The moving blade of a pneumatic swivel drive has to be sealed against its chamber, and so does the hub that carries it. The chamber is 41 mm in bore and 12 mm wide. At the end where the blade goes in, the bore widens to 41.5 mm over the last 0.9 mm. The hub is 17 mm across and 11.2 mm long, on a 14 mm shaft, and each end wall has a recess round the shaft, 17 mm across and 1.2 mm deep. The blade is 4.2 mm thick, of glass-filled polyamide, and its edges stay 1.5 mm off the walls. Air at 2.5 to 8 bar acts on either side in turn, and must not creep past the hub's ends from one side to the other. The blade swings 272 degrees at up to 1,080 degrees/s, and only 0.52 N m is available at 2.5 bar. We make 1,500 drives a year, each with one such blade.

There are two leak paths: over the blade's edges, and round the ends of the hub. If they had separate seals, the joint between them would leak, so I make one closed piece and mould it in TPU onto the finished blade and hub.

Round the blade run two thin lips that spread apart, bent 0.25 mm by the wall. Where the bore widens they bend less, and in that corner they only just fill it, with no bend left. The air presses one of them on, whichever side it comes from, so the resting force can stay low. The floor between them is 0.4 mm clear of the wall and takes the gate and parting line.

At each end of the hub the rubber becomes a thin skirt that runs 1.05 mm into the wall's recess. It is 17.3 mm across at its widest, so the 17 mm recess bends it by 0.15 mm a side. A short rib joins skirt and lips, and a small foot keys each skirt into the hub.

The model, in build123d:

```python
"""Vane seal. One closed seal: the lips round the blade, and a skirt at each end of the hub."""

from math import radians, sqrt, tan
from build123d import *

DRILL_POINT = 140
CHAMBER_D = 41
CHAMBER_W = 12
HUB_D = 17
JOURNAL_D = 14
LIP_X = 1.7
SQUEEZE = 0.25
LIP_ROOT_W = 1.4
LIP_ROOT = 2.3
HEEL_W, HEEL = 1, 0.4  # the floor between the lips takes gate and parting line, clear of the wall
LIP = [(LIP_ROOT_W / 2, -LIP_ROOT), (LIP_ROOT_W / 2, -1), (2, -0.2), (LIP_X, SQUEEZE), (HEEL_W / 2, -HEEL)]
LIP_OUTER, LIP_INNER = (sqrt(d ** 2 / 4 - LIP_X ** 2) for d in (CHAMBER_D, HUB_D))  # where the lips meet bore and hub
SKIRT_FOOT = 0.4
SKIRT_KEY, SKIRT_OUT, SKIRT_IN = [(15.4, -0.7), (16, -SKIRT_FOOT)], [(17.3, 0.75), (16.8, 1.05)], [(15.8, 0), (16, 1.05)]
BLADE_T = 4.2
HUB_W = CHAMBER_W - 2 * SKIRT_FOOT
DRAFT = 0.5
CUT = Mode.SUBTRACT


def chamfered(profile):
    """A profile of (diameter, z) corners; a third number chamfers that corner."""
    points = []
    for k, (d, z, *size) in enumerate(profile):
        for other in (profile[k - 1], profile[k + 1]) if size else ():
            way = Vector((other[0] - d) / 2, other[1] - z).normalized() * size[0]
            points.append((d + 2 * way.X, z + way.Y))
        points += [] if size else [(d, z)]
    return points


def turned(profile, mode=Mode.ADD):
    """Revolves what lies between a profile and the z axis."""
    points = chamfered(profile)
    points = [(0, points[0][1])] * (points[0][0] > 0) + points + [(0, points[-1][1])] * (points[-1][0] > 0)
    add(Solid.revolve(Face(Wire.make_polygon([(d / 2, 0, z) for d, z in points])), 360, Axis.Z), mode=mode)


def hole(d, z0, z1, point=False):
    """A hole from z0 to z1, with a flat floor or the drill's point."""
    tip = [(0, z1 + (1 if z1 > z0 else -1) * d / 2 / tan(radians(DRILL_POINT / 2)))] if point else []
    turned([(d, z0), (d, z1), *tip], CUT)


def mirrored(half):
    return half + [(-x, y) for x, y in reversed(half)]


def seal_frame(y0, y1):
    """The lips round a blade, between the chamber's sides and walls at y0 and y1; their corners are chamfered to enter the bore."""
    side, middle, room = CHAMBER_W / 2, (y0 + y1) / 2, 2 * SQUEEZE
    with BuildPart() as frame:
        with BuildLine() as path:
            Polyline((0, middle, side), (0, y1, side), (0, y1, -side), (0, y0, -side), (0, y0, side), close=True)
        with BuildSketch(Plane((0, middle, side), x_dir=(1, 0, 0), z_dir=(0, -1, 0))):
            Polygon(*mirrored(LIP), align=None)
        sweep(path=path.line, transition=Transition.RIGHT)
        with BuildSketch(Plane.YZ) as outline, Locations((middle, 0)):
            Rectangle(y1 - y0 + 2 * room, CHAMBER_W + 2 * room)
            chamfer(outline.vertices(), 2 * room - SQUEEZE)
        extrude(amount=BLADE_T, both=True, mode=Mode.INTERSECT)
    return frame.part


def on_hub(z):
    """The hub's diameter at z, with its draft."""
    return HUB_D - 2 * z * tan(radians(DRAFT)), z


HUB = [on_hub(-HUB_W / 2), on_hub(HUB_W / 2)]

frame, side = seal_frame(-LIP_OUTER, 0), CHAMBER_W / 2
with BuildPart() as piece:
    add(frame)
    turned(HUB, CUT)
    for way in (-1, 1):
        with Locations((0, -HUB_D / 2, way * (side - (LIP_ROOT + SKIRT_FOOT) / 2))):
            Box(LIP_ROOT_W, 2 * (HUB_D - JOURNAL_D), LIP_ROOT - SKIRT_FOOT)
        key, outside, inside = ([(d, way * (side + z)) for d, z in profile] for profile in (SKIRT_KEY, SKIRT_OUT, SKIRT_IN))
        turned([*key, on_hub(way * HUB_W / 2), on_hub(way * side), *outside])
        turned(inside, CUT)
    hole(JOURNAL_D, -CHAMBER_W, CHAMBER_W)

result = piece.part
```
